- For pulling open a small clear door in the front of a cleanroom cabinet. Behind it are two gas regulators.
- The door is a 10 mm plastic sheet with a 5.5 mm hole for the knob, 240 mm from the hinge axis and 27 mm from the free edge. The knob must not reach past that edge.
- Two friction hinges hold the door wherever it is left, with 0.3 N·m each. Opening it takes about 2.5 N at the knob (0.6 N·m / 0.24 m).
- Staff wear gloves, and wipe the front with isopropanol.
- Room temperature, 15 to 30 °C.
- Needed: 20 a year.

A pull of 2.5 N asks little of the material, so wiping and gloves decide the shape. Polypropylene withstands isopropanol, and at 20 a year a knob turned from rod, with its flats milled, needs no mould.

The head is about 32 mm across and 10 mm thick. It stands on an 18 mm neck, 14 mm long, which leaves room for gloved fingertips behind the head. With its centre 27 mm from the door's edge, the head stays inside it.

Seven flats give the hand a hold while the screw is driven. The corners between them have a 4 mm radius, and the head's front edge is rounded too, so a wipe does not snag there. The head's rear edge, on which the fingertips pull, is rounded to 1 mm, because a square one can catch a glove or a wipe. The middles of the flats lie 1.7 mm inside the 34 mm rod, where a 1 mm round turned on the rod would miss them, so this edge is rounded after the flats are milled.

An M5 screw comes through the door from behind. A 20 mm screw leaves 10 mm in the knob, and the thread is 12 mm deep. The hole ends inside the head, so the front stays closed and has no recess to collect dirt.

CAD program (OpenSCAD, mm):

```openscad
// Niche knob.

$fn = 96;

PITCH = 0.8;  // of the M5 thread
KNOB_D = 34;
KNOB_NECK = [18, 14];  // diameter, height
KNOB_H = 24;
KNOB_FLATS = 7;
KNOB_ROUND = 4;
KNOB_REAR_ROUND = 1;  // where the fingertips pull

has_flats = true;
eps = 0.01;

module disc(d, z0, z1) {
    translate([0, 0, z0])
        cylinder(d = d, h = z1 - z0);
}

module drill(d, depth) {
    disc(d, -eps, depth);
}

// Blind threads, drilled three pitches deeper.
module tap(d, depth) {
    drill(d, depth);
    drill(d - PITCH, depth + 3 * PITCH);
}

// Round head with filleted edges.
module head() {
    r = KNOB_D / 2;
    h = KNOB_H - KNOB_NECK[1];
    translate([0, 0, KNOB_NECK[1]])
        rotate_extrude()
            hull() {
                square([r - KNOB_REAR_ROUND, h - KNOB_ROUND]);
                translate([r - KNOB_REAR_ROUND, KNOB_REAR_ROUND])
                    circle(r = KNOB_REAR_ROUND);
                square([r - KNOB_ROUND, h]);
                translate([r - KNOB_ROUND, h - KNOB_ROUND])
                    circle(r = KNOB_ROUND);
            }
}

// The flats, with the rear edge rounded along them.
module grip() {
    hull()
        for (a = [0 : 15 : 90])
            translate([0, 0, KNOB_NECK[1] - eps + KNOB_REAR_ROUND * (1 - sin(a))])
                linear_extrude(height = KNOB_H - KNOB_NECK[1])
                    offset(r = KNOB_ROUND - KNOB_REAR_ROUND * (1 - cos(a)))
                        offset(delta = -KNOB_ROUND)
                            rotate(90)
                                circle(d = KNOB_D, $fn = KNOB_FLATS);
}

module knob() {
    difference() {
        union() {
            if (has_flats)
                intersection() {
                    head();
                    grip();
                }
            else
                head();
            disc(KNOB_NECK[0], 0, KNOB_NECK[1] + eps);
        }
        tap(5, 12);
    }
}

knob();
```
